This closes the gear room of a hobby servo and hangs the servo in its tray, by 4.5 mm rubber bushes on 49.5 x 10 mm. Taking heights from the seam and x from mid-length, it fits over a lip 39.2 x 19.1 x 0.8 mm round a deck at +0.4, takes four 2 mm screws on 36 x 16 that reach +7.2, steadies 1.5 mm gear pins ending at +10.4 at x = -1.4 and -10.7, and holds a 10 mm bearing, +9.4 to +11.9 at x = 10.2, against 80 N sideways, while a 6 mm shaft passes out under a horn that turns at +13.5. Inside turn a 17.5 mm wheel on the shaft up to +6.7, with a lug 3 mm wide and 7.7 long above it up to +9.0 that must be stopped at 100 degrees each way under 0.66 N m, and gears up to 15.6 mm across on the pins up to +9.1. A label 15.4 x 14.8 mm is glued on top at x = -4.9; 200,000 a year.

The bearing and both pins must line up with their other ends in the part below, so one core forms the seat and both sockets, and eight small ribs squeeze the lip by 0.02 mm a side to centre the case. Elsewhere the joint has 0.1 mm of play. It is moulded in glass-filled nylon with 1.0 mm side walls, which leave about 0.3 mm beside the 17.5 mm wheel.

The bearing seat is 10.02 mm, a sliding fit, so at nominal size the case goes on without forcing the bearing. The pin bosses come down to 0.15 mm above the gears and set their end float.

At the stops, 0.66 N m on a 6.4 mm lever is 103 N. Each stop is a braced rib that runs into the side wall. The mounting tabs are 2.7 mm thick with a sloping gusset at each end, and feet under the screw bosses stand on the deck, so the screws clamp solid plastic.

The part in CadQuery (millimetres):

```python
"""Top case. z = 0 lies 26.5 below the seam, and x = 0 at mid-length."""

import math
import cadquery as cq

case_l, case_w, case_h = 40.7, 20.5, 39.5
corner_r, edge_r, blend_r = 0.8, 0.3, 0.2
wall_draft, steep_draft = 0.5, 1.0
seam_z = 26.5
shoulder_z, step_z, plateau_z, ring_z = 35.6, 36.2, 37.6, 38.5
panel_t = 0.15
body_l = case_l - 2 * panel_t
top_w = 20.3
plateau_w, plateau_chamfer, plateau_blend_r = 19.0, 0.9, 0.6
step_x, step_r, slope_x = -19.5, 0.5, -15.6
ring_d, top_ring_d, shaft_hole_d = 14.0, 11.3, 6.5
label_x = -4.9
label_l = 15.4
label_w = 14.8
label_r = 1.3
label_recess, label_gap = 0.1, 0.1
tab_l, tab_w, tab_t, tab_r = 54.5, 18.8, 2.7, 0.9
mount_l, mount_w, mount_d, mount_slot = 49.5, 10.0, 4.5, 2.7
gusset_t, gusset_h = 1.3, 1.2
wall = 1.1
top_wall = 1.0
roof_t = 1.2
inside_r = 0.4
fit, mould_play, lead_in = 0.05, 0.1, 0.2  # clearance at the ends of small parts, and play a side where moulded faces stay clear; chamfer at seats
crush = 0.02
register_l, register_x, register_y = 1.0, 13.0, 5.0  # ribs that centre the top case on the lip
lip_l = 39.2
lip_w = 19.1
lip_r = 0.5
deck_z = 26.9
lip_z = 27.3
screw_l, screw_w = 36.0, 16.0
screw_hole_d, screw_pilot_d, screw_boss_r = 2.3, 1.7, 2.1
screw_pilot_z = 34.4
roof_x = -13.9
stop_l, stop_t, stop_z, brace_r, brace_l, brace_t = 4.8, 1.6, 33.5, 7.2, 1.9, 1.2
output_x = 10.2
centre_x = output_x - 11.6
end_x = centre_x - 9.3
end_float, collar_h = 0.15, 0.2  # axial play of the gears; collars that they ride on
gear_1_z = deck_z + collar_h
gear_1_h = 2.5
gear_3_z = gear_1_z + gear_1_h
gear_3_h = 6.0
pin_top_z = 36.9
pin_socket_d = 1.54
pin_boss_d = 3.6
pin_lead_in = 0.1
bearing_d = 10.0
bearing_t = 2.5
bearing_press = 0.02
upper_bearing_z = 35.9
bearing_float = 0.1
relief_d = 8.4
relief_t = 0.2
bearing_boss_d = 12.2
lug_w = 3.0
stop_angle = 100
slope = math.tan(math.radians(wall_draft))
screw_places = [(i * screw_l / 2, j * screw_w / 2) for i in (-1, 1) for j in (-1, 1)]


def level(z, x=0):
    return cq.Workplane("XY", origin=(x, 0, z))


def edges_at(part, z):
    """The edges that lie flat at height z."""
    return part.edges().filter(lambda e: abs(e.BoundingBox().zmin - z) + abs(e.BoundingBox().zmax - z) < 0.01)


def rounded_rect(length, width, r):
    return cq.Sketch().rect(length, width).vertices().fillet(r).reset()


def drafted(outline, z0, z1, angle, end_r=0.0):
    """The outline at z0, carried up to z1 and narrowing by the draft angle; end_r rounds its far edges."""
    prism = level(z0).placeSketch(outline).extrude(z1 - z0, taper=angle)
    if end_r:
        prism = edges_at(prism, z1).fillet(end_r)
    return prism


def room_outline(length, width):
    """The room in a case piece, with a screw boss left in each corner."""
    outer = "<X or >X or <Y or >Y"
    return (
        cq.Sketch()
        .rect(length, width)
        .rarray(length, width, 2, 2)
        .rect(length - screw_l + 2 * screw_boss_r, width - screw_w + 2 * screw_boss_r, mode="s")
        .reset()
        .vertices(f"not ({outer})")
        .fillet(screw_boss_r)
        .reset()
        .vertices(outer)
        .fillet(inside_r + blend_r)
        .reset()
    )


def plateau_outline(x0, width, r):
    """Square at x0, round about the output."""
    return (
        cq.Sketch()
        .segment((output_x, width / 2), (x0, width / 2))
        .segment((x0, -width / 2))
        .segment((output_x, -width / 2))
        .arc((output_x + width / 2, 0.0), (output_x, width / 2))
        .assemble()
        .vertices("<X")
        .fillet(r)
        .reset()
    )


def pilot_hole(depth):
    """For a thread-forming screw that enters from below."""
    hole = cq.Workplane(obj=cq.Solid.makeCone(screw_pilot_d / 2, screw_pilot_d / 2 - slope * depth, depth))
    return hole.union(cq.Solid.makeCone(screw_pilot_d / 2 + lead_in, screw_pilot_d / 2 - fit, 2 * lead_in))


def top_case_skin():
    tab_z = seam_z + tab_t
    # Mounting tabs with open holes
    skin = level(seam_z).placeSketch(rounded_rect(tab_l, tab_w, tab_r)).extrude(tab_t, taper=steep_draft)
    skin = skin.cut(level(seam_z).rarray(mount_l, mount_w, 2, 2).circle(mount_d / 2).extrude(tab_t))
    skin = skin.cut(level(seam_z).rarray(tab_l, mount_w, 2, 2).rect(tab_l - mount_l, mount_slot).extrude(tab_t))
    skin = edges_at(skin, tab_z).fillet(blend_r)
    # Gear housing
    skin = skin.union(
        level(seam_z).placeSketch(rounded_rect(body_l, top_w, corner_r)).extrude(shoulder_z - seam_z, taper=wall_draft)
    )
    skin = edges_at(skin, shoulder_z).fillet(edge_r)
    skin = edges_at(skin, tab_z).edges("|Y").filter(lambda e: abs(e.Center().x) < case_l / 2).fillet(blend_r)
    # Sloping gussets on the tabs
    root_x = body_l / 2 - edge_r
    gusset = (
        cq.Workplane("XZ")
        .polyline([(root_x, tab_z), (tab_l / 2 - edge_r, tab_z), (root_x, tab_z + gusset_h)])
        .close()
        .extrude(gusset_t / 2, both=True)
    )
    skin = skin.union(gusset).union(gusset.mirror("YZ"))
    # Chamfered plateau, sloping down to a low step at the label end
    skin = skin.union(drafted(plateau_outline(step_x, plateau_w, step_r), shoulder_z, plateau_z, steep_draft))
    skin = skin.cut(
        cq.Workplane("XZ")
        .polyline([(-case_l / 2, step_z), (slope_x, step_z), (slope_x + case_h - step_z, case_h), (-case_l / 2, case_h)])
        .close()
        .extrude(case_w / 2, both=True)
    )
    skin = edges_at(skin, plateau_z).edges("not <X").chamfer(plateau_chamfer)
    skin = edges_at(skin, plateau_z).fillet(plateau_blend_r)
    skin = edges_at(skin, step_z).filter(lambda e: e.Center().x < slope_x - 0.1).fillet(blend_r)
    # Two rings round the output
    for d, z0, z1 in ((ring_d, plateau_z, ring_z), (top_ring_d, ring_z, case_h)):
        skin = skin.union(level(z0, output_x).circle(d / 2).extrude(z1 - z0, taper=3 * steep_draft))
        skin = edges_at(skin, z1).fillet(edge_r)
        skin = (
            edges_at(skin, z0)
            .filter(lambda e: e.geomType() == "CIRCLE" and abs(e.radius() - d / 2) < 0.01)
            .fillet(blend_r)
        )
    # Recess for the label
    label = rounded_rect(label_l + 2 * label_gap, label_w + 2 * label_gap, label_r + label_gap)
    return skin.cut(level(plateau_z, label_x).placeSketch(label).extrude(-label_recess))


ceiling_z, roof_z = shoulder_z - wall, plateau_z - roof_t
thrust_z, seat_top_z = gear_3_z + gear_3_h + end_float, upper_bearing_z + bearing_t + bearing_float
top = top_case_skin()

# Gear room, following the shoulder, step and plateau
top = top.cut(drafted(room_outline(body_l - 2 * top_wall, top_w - 2 * top_wall), seam_z, ceiling_z, wall_draft, inside_r))
top = top.cut(
    drafted(plateau_outline(roof_x, plateau_w - 2 * wall, corner_r), ceiling_z - inside_r, roof_z, 3 * steep_draft, inside_r)
)
under_step = rounded_rect(2 * (slope_x - step_x - wall), screw_w - 2 * screw_boss_r - wall, corner_r)
top = top.cut(
    drafted(under_step, ceiling_z, step_z - wall, 3 * steep_draft, inside_r).translate((slope_x, 0, 0))
)

# Rebate for the lip of the middle case; eight crush ribs centre it, and so line up both bearings and the pins' sockets
rebate_h = lip_z - seam_z
rebate = (
    level(seam_z)
    .placeSketch(rounded_rect(lip_l + 2 * mould_play, lip_w + 2 * mould_play, lip_r + mould_play))
    .extrude(rebate_h)
    .cut(
        level(seam_z)
        .rarray(2 * register_x, lip_w - 2 * crush + register_l, 2, 2)
        .rect(register_l, register_l)
        .extrude(rebate_h)
    )
    .cut(
        level(seam_z)
        .rarray(lip_l - 2 * crush + register_l, 2 * register_y, 2, 2)
        .rect(register_l, register_l)
        .extrude(rebate_h)
    )
)
top = top.cut(rebate)

# Feet under the screw bosses stand on the deck, so that the screws clamp solid plastic
feet = (
    level(deck_z)
    .pushPoints(screw_places)
    .circle(screw_boss_r - mould_play)
    .circle(screw_hole_d / 2)
    .extrude(lip_z - deck_z)
    .intersect(level(deck_z).rect(screw_l, screw_w).extrude(lip_z - deck_z))
)
top = top.union(feet)

# Two braced ribs that run into the side walls and stop the output gear's lug
stop_x, stop_y = bearing_d / 2, lug_w / 2
rib = (
    level(stop_z, output_x)
    .transformed(rotate=(0, 0, stop_angle))
    .polyline([
        (stop_x, stop_y),
        (stop_x + stop_l, stop_y),
        (stop_x + stop_l, stop_y + stop_t),
        (brace_r + brace_t / 2, stop_y + stop_t),
        (brace_r + brace_t / 2, stop_y + stop_t + brace_l),
        (brace_r - brace_t / 2, stop_y + stop_t + brace_l),
        (brace_r - brace_t / 2, stop_y + stop_t),
        (stop_x, stop_y + stop_t),
    ])
    .close()
    .extrude(roof_z + 0.1 - stop_z, taper=-wall_draft)
)
top = top.union(rib).union(rib.mirror("XZ"))

# Seat of the upper bearing, relieved over the inner ring
top = top.union(level(upper_bearing_z, output_x).circle(bearing_boss_d / 2).extrude(plateau_z - upper_bearing_z))
seat_r = bearing_d / 2 + bearing_press / 2
seat = (
    cq.Workplane("XZ", origin=(output_x, 0, 0))
    .polyline([
        (0, stop_z),
        (seat_r + lead_in + 0.1, stop_z),
        (seat_r + lead_in, upper_bearing_z),
        (seat_r, upper_bearing_z + lead_in),
        (seat_r, seat_top_z),
        (relief_d / 2, seat_top_z),
        (relief_d / 2, seat_top_z + relief_t),
        (shaft_hole_d / 2, seat_top_z + relief_t),
        (shaft_hole_d / 2, case_h),
        (0, case_h),
    ])
    .close()
    .revolve(360, (0, 0, 0), (0, 1, 0))
)
top = top.cut(seat)

# Sockets for the two gear pins
for x in (centre_x, end_x):
    foot = cq.Vector(x, 0, thrust_z)
    top = top.union(cq.Solid.makeCone(pin_boss_d / 2, pin_boss_d / 2 + 0.1, roof_z - thrust_z, foot))
    top = top.cut(level(thrust_z, x).circle(pin_socket_d / 2).extrude(pin_top_z + fit - thrust_z))
    top = top.cut(cq.Solid.makeCone(pin_socket_d / 2 + pin_lead_in, pin_socket_d / 2, pin_lead_in, foot))

# Pilot holes for the case screws
pilot = pilot_hole(screw_pilot_z - lip_z)
for x, y in screw_places:
    top = top.cut(pilot.translate((x, y, lip_z)))

result = top
```
